Each of a drone's two motors needs a front cover that closes its nacelle, lets in cooling air and clamps the motor plate, so the motor's 18.6 N forward pull passes through it; with 300 aircraft a year that makes 600. The datum is on the shaft at the cover's front face, x forward and z up: the motor is 34 mm across and turns, the 2.66 mm plate has its front face at x -5.5 and its top edge at z 21.5, four M2.5 x 10 screws on a 33 x 30 mm grid run through cover and plate into the nacelle, and the plate's air slot, 11 x 4 mm, is centred at z -22. The nacelle's front is 45 mm wide and 55 mm high, with a notch through its roof that tapers from 25.6 mm wide at the front to 3 mm at its end at x -32.3; the part works in rain, sun and propeller wash.

I print it in PA12 powder: a two-part mould that opens along the shaft would free it, tab and all, but the 5.5 mm face and the solid tab, up to 6.8 mm thick, would sink as they cool and would have to be cored out first. The load is small. Each screw head takes 18.6 / 4 = 4.7 N on about 9 mm² of plastic, or 0.5 MPa.

The face follows the nacelle's outline, with its front 3 mm bevelled. The motor's opening is 36 mm, so the turning bell has 1 mm all round. An 11 x 4 mm slot below it lines up with the plate's slot and feeds air to the electronics behind.

The screw heads are sunk in 5 mm bores 3 mm deep, which puts them below the face and leaves 2.5 mm of plastic to clamp the plate.

Behind x -5.5 the cowl is cut away for the plate, except above z 21.75. There a lip covers the plate's top edge and runs into the tab, which fills the notch in the nacelle's roof but for 0.3 mm at each side and at the tip.

CAD program (CadQuery, mm):

```python
"""Motor cowl."""

import cadquery as cq

CUT_GAP = 0.25
COWL_DEPTH, MOTOR_PLATE, PLATE_TOP = 5.5, 2.66, 21.5
FIREWALL = -COWL_DEPTH - MOTOR_PLATE
NACELLE = [(-77, 9, 9, 20), (-71, 15, 6.5, 22.5), (-63, 20, 1.5, 24.5), (-50, 22, -7, 26), (-36, 22.5, -15, 27), (-21, 22.5, -22.5, 27.5), (FIREWALL, 22.5, -27.5, 27.5)]  # along, half width, bottom, top
COWL_TAB = [(-1, 11, 21.7, 26.5), (FIREWALL, 12.5, 21.7, 28.5), (-32, 1.2, 24, 27.5)]  # along, half width, bottom, top
COWL_SCREWS, VENT, VENT_Z = (33, 30), (11, 4), -22
MOTOR_D = 34
CLEAR = {2: 2.4, 2.2: 2.6, 2.5: 2.9, 3: 3.4}


def nacelle_outline(half, bottom, top):
    """An octagon with round corners."""
    high = top - bottom
    corners = [(0.5 * half, bottom), (half, bottom + 0.21 * high), (half, top - 0.21 * high), (0.62 * half, top)]
    points = corners + [(-y, z) for y, z in corners[::-1]]
    return cq.Sketch().polygon(points + points[:1]).vertices().fillet(min(0.5 * half, 0.22 * high))


def cowl_tab():
    return cq.Solid.makeLoft(
        [
            cq.Wire.makePolygon([(x, -half, bottom), (x, half, bottom), (x, half, top), (x, -half, top)], close=True)
            for x, half, bottom, top in COWL_TAB
        ],
        True,
    )


half, bottom, top = NACELLE[-1][1:]
outline = nacelle_outline(half, bottom, top)
front = nacelle_outline(half - 1.8, bottom + 2, top - 3)

cowl = (
    cq.Workplane("YZ", origin=(-3, 0, 0))
    .placeSketch(outline, front.moved(cq.Location((0, 0, 3))))
    .loft(ruled=True)
)
cowl = cowl.union(cq.Workplane("YZ", origin=(-3, 0, 0)).placeSketch(outline).extrude(FIREWALL + 3))

# room of the motor plate
plate_room = cq.Workplane("XY").box(10, 60, 60).translate((-COWL_DEPTH - 5, 0, PLATE_TOP + CUT_GAP - 30))
cowl = cowl.cut(plate_room).union(cq.Workplane(obj=cowl_tab()))

openings = (
    cq.Workplane("YZ")
    .circle(MOTOR_D / 2 + 1)
    .moveTo(0, VENT_Z)
    .slot2D(*VENT)
    .extrude(-COWL_DEPTH)
)
cowl = (
    cowl.cut(openings)
    .copyWorkplane(cq.Workplane("YZ"))
    .rarray(*COWL_SCREWS, 2, 2)
    .cboreHole(CLEAR[2.5], 5, 3, COWL_DEPTH)
)

result = cowl
```
